Please design the upper housing of a flat motor that drives a robot's lift screw. Datum: its top face, on which a brake sits; depths run down.

- Brake: Ø21 bore, plate 1.0 mm thick with the friction disc right behind it, three M2 screws on Ø34.
- Bearing: outer ring Ø21 × 5, at depth 1.5 to 6.5.
- Stator: Ø38, at depth 7 to 13. Its insulated end windings, Ø36.3 outside and Ø23.7 inside, reach 3.35 mm further each way.
- An end cap closes the housing at depth 17.5, held by two M2 screws on Ø45, with a Ø40 spigot 2.8 mm long that is pressed in and aligns the second bearing.
- Four M3 screws on Ø46 pass through to the arm.
- Three phase wires leave sideways to a socket on one side; a signal socket sits opposite.
- The next motor, 42 mm wide, has its axis 42.5 mm away.

The bearing pushes up with 190 N of thrust and 80 N of preload. The stator's heat must get out. 400 a year.

Bearing, stator, brake and end cap must be concentric, so pilot and seats are turned in one chucking. 6061-T6 carries the stator's heat to the arm.

To save height, a groove round the bearing seat takes the upper end winding. Winding and bearing then lie side by side, with a 1.2 mm wall between groove and bearing. A lip 1.5 mm thick holds the bearing down: 270 N / (π × 21 × 1.5) is under 3 MPa.

The brake's pilot is only 0.8 mm high. It stops 0.2 mm short of the disc, so the disc presses on the brake's own plate.

The body is turned to Ø51.5 for the M3 holes, then milled to 42 mm square, which keeps 0.5 mm from the next motor. The wall is 2 mm at the stator and 1 mm at the spigot's seat. Each phase has its own Ø1.4 hole, with room for a sleeve, and threads on two sides take the sockets and an earth screw.

The model, in build123d:

```python
"""Lift motor housing. Z points down, as the motor stands on the arm; the top face lies at z = -2.5, so depth = z + 2.5."""

import math
from collections import namedtuple
from build123d import *

SLIP = 0.03  # off a pilot that slides into an H7 bore
LEAD_IN = 0.3  # chamfer on bores, spigots and shaft ends
PITCH = {2: 0.4, 2.5: 0.45, 3: 0.5, 4: 0.7, 5: 0.8, 6: 0.75, 8: 0.5}
CLEAR = {2: 2.4, 2.5: 2.9, 3: 3.4, 4: 4.5, 5: 5.5}
Holes = namedtuple("Holes", "at d depth thread sink", defaults=(0, None))
Round = namedtuple("Round", "start outside inside nose sealed", defaults=((), LEAD_IN, False))


def polar(radius, angle, x=0):
    return x + radius * math.cos(math.radians(angle)), radius * math.sin(math.radians(angle))


def bolt_circle(diameter, count, first=0, x=0):
    return [polar(diameter / 2, first + 360 * k / count, x) for k in range(count)]


def facing(point, way):
    return Plane(point, z_dir=way).location


def from_above(points, z):
    return [Location((x, y, z)) for x, y in points]


def from_below(points, z):
    return [Location((x, y, z), (180, 0, 0)) for x, y in points]


def tapped(at, d, depth, through=False):
    return Holes(at, d, depth if through else depth + 3 * PITCH[d], depth)


DRIVE_D = 51.5
DRIVE_PCD = 46
ORING_LEAD, ORING_LEAD_ANGLE = 0.8, 30  # the cone that leads an O-ring into its bore opens wider than the ring
DRIVE_BOLTS = bolt_circle(DRIVE_PCD, 4, 45)
Connector = namedtuple("Connector", "w t ears")
POWER, POWER_PITCH = Connector(16, 6, 23), 3  # three phases and earth, each in its own cavity
SIGNAL = Connector(12, 5, 23)  # a resolver's six lines
*PHASE_X, EARTH_X = [POWER_PITCH * (k - 1.5) for k in range(4)]
MOTOR_W = 42
MOTOR_FLOOR = 1
MOTOR_H = 15
SPIGOT_D = 40
STATOR_D = 38
STACK_Z = 4.5
STACK_END = 10.5
WINDING_ROOM = 36.4
SHOULDER_Z = 4
ROTOR_BOSS_D = 23.4
END_CAP_BOLTS = bolt_circle(45, 2, 32.5)
TURNED_OVER = Location((0, 0, STACK_Z + STACK_END), (0, 180, 0))
Motor = namedtuple("Motor", "face pilot pilot_h nose bearing_d bearing_h lip resolver_z upright")
LIFT_MOTOR = Motor(-2.5, 21, 0.8, 0.1, 21, 5, 18, 17.7, TURNED_OVER)  # angular contact pair 71801, face to face, shimmed to 80 N; it also bears the ball screw's thrust
MOTOR_LEAD_Z = 3.6
MOTOR_EAR_Z = 9.8
MOTOR_LUG_X = 12.5
MOTOR_LUG_Z = 4.4
MOTOR_LEAD_HOLES = Holes([facing((x, -MOTOR_W / 2, MOTOR_LEAD_Z), (0, -1, 0)) for x in PHASE_X], 1.4, 4)
MOTOR_SOCKET_TAPS = Holes([facing((k * kind.ears / 2, s * MOTOR_W / 2, MOTOR_EAR_Z), (0, s, 0)) for s, kind in ((-1, POWER), (1, SIGNAL)) for k in (-1, 1)], 2, 4.05, 3.4)
MOTOR_EARTH_TAP = MOTOR_SOCKET_TAPS._replace(at=[facing((MOTOR_LUG_X, -MOTOR_W / 2, MOTOR_LUG_Z), (0, -1, 0))])
MOTOR_CAP_TAPS = tapped(from_above(END_CAP_BOLTS, MOTOR_H), 2, 4.8)


def wiring_holes(motor):
    return [holes._replace(at=[motor.upright * at for at in holes.at]) for holes in (MOTOR_LEAD_HOLES, MOTOR_SOCKET_TAPS, MOTOR_EARTH_TAP)]


def housing_shape(motor):
    """Pilot, bearing seat, stator seat and the end cap's seat share one chucking."""
    return Round(motor.face - motor.pilot_h, [(motor.pilot - SLIP, motor.face), (DRIVE_D, MOTOR_H)],
                 [(motor.lip, SHOULDER_Z - motor.bearing_h), (motor.bearing_d, SHOULDER_Z), (WINDING_ROOM, STACK_Z), (STATOR_D, STACK_END + 1), (SPIGOT_D, MOTOR_H)], motor.nose)


def motor_holes(motor):
    return Holes(from_above(DRIVE_BOLTS, MOTOR_H), CLEAR[3], MOTOR_H - motor.face)


BRAKE_BOLTS = bolt_circle(34, 3)
BRAKE_TAPS = tapped(from_below([(-x, y) for x, y in BRAKE_BOLTS], LIFT_MOTOR.face), 2, MOTOR_FLOOR - LIFT_MOTOR.face, True)


def contour(start, steps, inside=False, least=0, nose=LEAD_IN, sealed=False):
    """(radius, z) along one side of a round piece, with a lead-in at its ends and on every step of the least width or more."""
    sign, points, z0 = -1 if inside else 1, [], start
    for k, (d, z1) in enumerate(steps):
        before = sign * (d - steps[k - 1][0]) / 2 if k else d
        after = sign * (d - steps[k + 1][0]) / 2 if k + 1 < len(steps) else d
        c0, c1 = (min(drop, LEAD_IN) if drop >= least else 0 for drop in (before, after))
        points += [(d / 2 - sign * c0, z0), (d / 2, z0 + LEAD_IN * (c0 > 0)), (d / 2, z1 - LEAD_IN * (c1 > 0)), (d / 2 - sign * c1, z1)]
        z0 = z1
    points[:2] = [(steps[0][0] / 2 - sign * nose, start), (steps[0][0] / 2, start + nose)]
    if sealed:
        d, end = steps[-1]
        points[-2:] = [(d / 2, end - ORING_LEAD), (d / 2 + ORING_LEAD * math.tan(math.radians(ORING_LEAD_ANGLE)), end)]
    return [p for k, p in enumerate(points) if not k or math.dist(p, points[k - 1]) > 1e-6]


def section(shape):
    """Half section of a round piece, to revolve about Z."""
    inner = contour(shape.start, shape.inside, True, sealed=shape.sealed) if shape.inside else [(0, shape.start), (0, shape.outside[-1][1])]
    with BuildSketch(Plane.XZ) as sketch:
        Polygon(*contour(shape.start, shape.outside, nose=shape.nose), *inner[::-1], align=None)
    return sketch.sketch


def groove(inner, outer, z, width):
    with BuildSketch(Plane.XY.offset(z)) as sketch:
        Circle(outer / 2)
        Circle(inner / 2, mode=Mode.SUBTRACT)
    extrude(sketch.sketch, width / 2, both=True, mode=Mode.SUBTRACT)


def drill(*patterns):
    """Cuts hole patterns; a thread stands at its major diameter, over its core hole."""
    for holes in patterns:
        cuts = [(holes.d - PITCH[holes.d], holes.depth), (holes.d, holes.thread)] if holes.thread else [(holes.d, holes.depth)]
        with Locations(*holes.at):
            for d, depth in cuts + [holes.sink] * bool(holes.sink):
                Cylinder(d / 2, depth, align=(Align.CENTER, Align.CENTER, Align.MAX), mode=Mode.SUBTRACT)


def motor_housing(motor, *taps):
    with BuildPart() as part:
        revolve(section(housing_shape(motor)), Axis.Z)
        Box(MOTOR_W, MOTOR_W, 4 * MOTOR_H, mode=Mode.INTERSECT)
        groove(ROTOR_BOSS_D, WINDING_ROOM, (MOTOR_FLOOR + SHOULDER_Z) / 2, SHOULDER_Z - MOTOR_FLOOR)
        drill(motor_holes(motor), MOTOR_CAP_TAPS, *wiring_holes(motor), *taps)
    return part.part


result = motor_housing(LIFT_MOTOR, BRAKE_TAPS)
```
